Cover the rear half of a robot's shoulder fork, where the upper arm swings sideways about a drive. Only knocks load it. It is fully visible.

Datum: the point where the swing axis crosses the arm's centre line; x backward along the axis, z up the arm. A fixed drive cover, 72 mm across, fills x ±35 about the axis. The arm's bracket passes behind it as a strap 38 mm wide, with its outer face at x 45 down to z −30; from there it slopes in, through x 43 at z −49, to x 37 at z −69. From z −69 down to your lower edge the bracket lies inside a 74 mm circle round the arm, and there only from x 21.5 to 37 and within y ±27. It has M3 threads facing backward at (x 45, y ±13, z −17) and (36.5, 0, −78).

A front half meets yours at x 0, with pilot holes for 2.2 mm screws at y ±34, z −76. At z −89 an 84 mm round sleeve begins, which turns against your lower edge. No screw may show from the front. Left and right arms use the same part, 200 a year.

The shell has to change from an 84 mm circle at the sleeve to a flat cheek beside the drive. That is a free-form surface with 2 mm walls, so it is sintered from PA12 and painted. It ends at z −88 and leaves a 1 mm running seam.

The cheek reaches x 56, plus a 1 mm raised round cap. It is hollow and open toward the drive, so the bracket's strap lies inside it. From z −50 upward the space within x 36 is cut free, which clears the drive cover by 1 mm.

This half takes every screw. Three M3 screws pull it onto the bracket through 9 mm seats that fill the space up to the bracket. Two small ones go through it into the front half, which needs no holes in its face. The shape is the same on both sides of the arm's middle plane, so one part fits left and right.

The part in FreeCAD (millimetres):

```python
"""Rear shoulder shell."""

import math

import FreeCAD as App
import Part
from FreeCAD import Vector

UPPER_SEAM = 88
WALL = 2
X = Vector(1, 0, 0)


def sin(degrees):
    return math.sin(math.radians(degrees))


def cos(degrees):
    return math.cos(math.radians(degrees))


def rod(d, x0, x1, y, z):
    """A cylinder along x from x0 to x1."""
    return Part.makeCylinder(d / 2, x1 - x0, Vector(x0, y, z), X)


def clear(at, hole, bore, grip, sunk_to):
    """Clearance hole, counterbored from the head's seat up to sunk_to."""
    x, y, z = at
    return rod(hole, x, x + grip, y, z).fuse(rod(bore, x + grip, x + sunk_to, y, z))


def spline(points, start, end):
    """A cubic spline through points at parameters 0, 1, 2..., with the given end derivatives."""
    last = len(points) - 1
    factors, slopes = [0.0], [start]
    for k in range(1, last):
        w = 1 / (4 - factors[-1])
        slopes.append(((points[k + 1] - points[k - 1]) * 3 - slopes[-1]) * w)
        factors.append(w)
    slopes.append(end)
    for k in range(last - 1, 0, -1):
        slopes[k] = slopes[k] - slopes[k + 1] * factors[k]

    third = 1 / 3
    poles = [points[0], points[0] + start * third]
    for k in range(1, last):
        poles.append((points[k] + slopes[k] * third) * 2 - (points[k + 1] - slopes[k + 1] * third))
    poles += [points[last] - end * third, points[last]]
    curve = Part.BSplineCurve()
    curve.buildFromPolesMultsKnots(poles, [4] + [1] * (last - 1) + [4], [float(k) for k in range(last + 1)], False, 3)
    return curve.toShape()


def section(z, x0, x1, half, n):
    """The outline at height z: x0 to x1 deep, twice half wide. n: 2 an ellipse, 3 full, 6 nearly square."""
    mid, edges = (x0 + x1) / 2, []
    for reach in (x1 - mid, x0 - mid):
        turns = [k * math.pi / 200 for k in range(201)]
        fine = [(mid + reach * round(math.sin(t), 9) ** (2 / n),
                 half * math.copysign(abs(math.cos(t)) ** (2 / n), math.cos(t))) for t in turns]
        run = [0.0]
        for a, b in zip(fine, fine[1:]):
            run.append(run[-1] + math.dist(a, b))
        points, i = [], 0
        for k in range(13):
            s = run[-1] * k / 12
            while i < 199 and run[i + 1] <= s:
                i += 1
            f = (s - run[i]) / (run[i + 1] - run[i])
            a, b = fine[i], fine[i + 1]
            points.append(Vector(a[0] + f * (b[0] - a[0]), a[1] + f * (b[1] - a[1]), z))
        way = X * math.copysign(run[-1] / 12, reach)
        edges.append(spline(points, way, way * -1))
    return Part.Wire(edges)


def evenly(rows, count):
    """Rows at even steps, on curves that pass through the given ones and never overshoot them."""
    steps = [math.hypot(b[0] - a[0], max(abs(v - u) for u, v in zip(a[1:4], b[1:4]))) for a, b in zip(rows, rows[1:])]
    rates = [[(v - u) / h for u, v in zip(a, b)] for a, b, h in zip(rows, rows[1:], steps)]
    slopes = [rates[0], *([2 * p * q / (p + q) if p * q > 0 else 0 for p, q in zip(a, b)] for a, b in zip(rates, rates[1:])), rates[-1]]
    out = []
    for i in range(count):
        s, k = i * sum(steps) / (count - 1), 0
        while k < len(steps) - 1 and s > steps[k]:
            s, k = s - steps[k], k + 1
        t, h = s / steps[k], steps[k]
        out.append([(1 + 2 * t) * (1 - t) ** 2 * a + t * (1 - t) ** 2 * h * p + t * t * (3 - 2 * t) * b + t * t * (t - 1) * h * q
                    for a, b, p, q in zip(rows[k], rows[k + 1], slopes[k], slopes[k + 1])])
    return out


def body(rows, wall=0.0, count=18):
    """A smooth solid through rising rows (z, x0, x1, half width, fullness); with a wall, the room inside it, open below."""
    inner = []
    for k, (z, x0, x1, half, n) in enumerate(rows):
        a, b = rows[max(k - 1, 0)], rows[min(k + 1, len(rows) - 1)]
        leans = [math.atan2(d, b[0] - a[0]) for d in (b[1] - a[1], a[2] - b[2], a[3] - b[3])]
        drop = math.sin(sum(leans) / 3)
        inset = [wall * (1 - drop * math.sin(lean)) / math.cos(lean) for lean in leans]
        inner.append((z - wall * (drop if k else 1), x0 + inset[0], x1 - inset[1], half - inset[2], n))
    return Part.makeLoft([section(*row) for row in evenly(inner, count)], True, False, False, 8)


ARM_BACK = 36.5
STRAP_OUTSIDE = 45

cheek = 56  # half the width over the cheeks, without the caps
radius = 38
cap = 56
gap = 36  # half the width between the cheeks
crotch = 50
# rows from the seam up to the axis
sleeve = ((-UPPER_SEAM, 42, 42, 2), (-68, 44, 41, 2.3), (-42, 51, 38, 3.1), (-20, 55, 38, 3.6))
tie = (34, -76)  # (y, z) of the screws between the halves
studs = ((ARM_BACK, 0, -78), (STRAP_OUTSIDE, -13, -17), (STRAP_OUTSIDE, 13, -17))  # the three screws into the bracket

crown = [(radius * sin(a), cheek * (1 - sin(a) ** 4.5) ** (1 / 4.5), radius * cos(a)) for a in (0, 25, 45, 62, 74, 82)]
rows = [(z, -x, x, y, n) for z, x, y, n in sleeve] + [(z, -x, x, y, 3.6) for z, x, y in crown]
ties = [(0, side * tie[0], tie[1]) for side in (1, -1)]

outside, room = body(rows), body(rows, WALL)
tie_bosses = [rod(7, -60, 60, y, z) for x, y, z in ties]
seats = [rod(9, x, 60, y, z) for x, y, z in studs]

cheek_cap = rod(cap, 0, cheek + 1, 0, 0)
cheek_cap = cheek_cap.makeChamfer(1.5, [e for e in cheek_cap.Edges if e.CenterOfMass.x > cheek])

fork_gap = Part.makeBox(2 * gap, 120, crotch + 80, Vector(-gap, -60, -crotch))
fork_gap = fork_gap.makeFillet(crotch / 3, [e for e in fork_gap.Edges if e.BoundBox.YLength > 100 and e.CenterOfMass.z < 0])

shell = outside.fuse(cheek_cap).removeSplitter()
shell = shell.cut(room.cut(tie_bosses + seats))
shell = shell.cut(fork_gap).removeSplitter()

# Keeps the half on the output's side, which takes all the screws
shell = shell.common(Part.makeBox(100, 200, 300, Vector(0, -100, -150)))
holes = [clear(p, 2.6, 4.8, 3.5, 60) for p in ties] + [clear(p, 3.4, 6, 2, 30) for p in studs]
result = shell.cut(holes).removeSplitter()
Part.show(result)
```
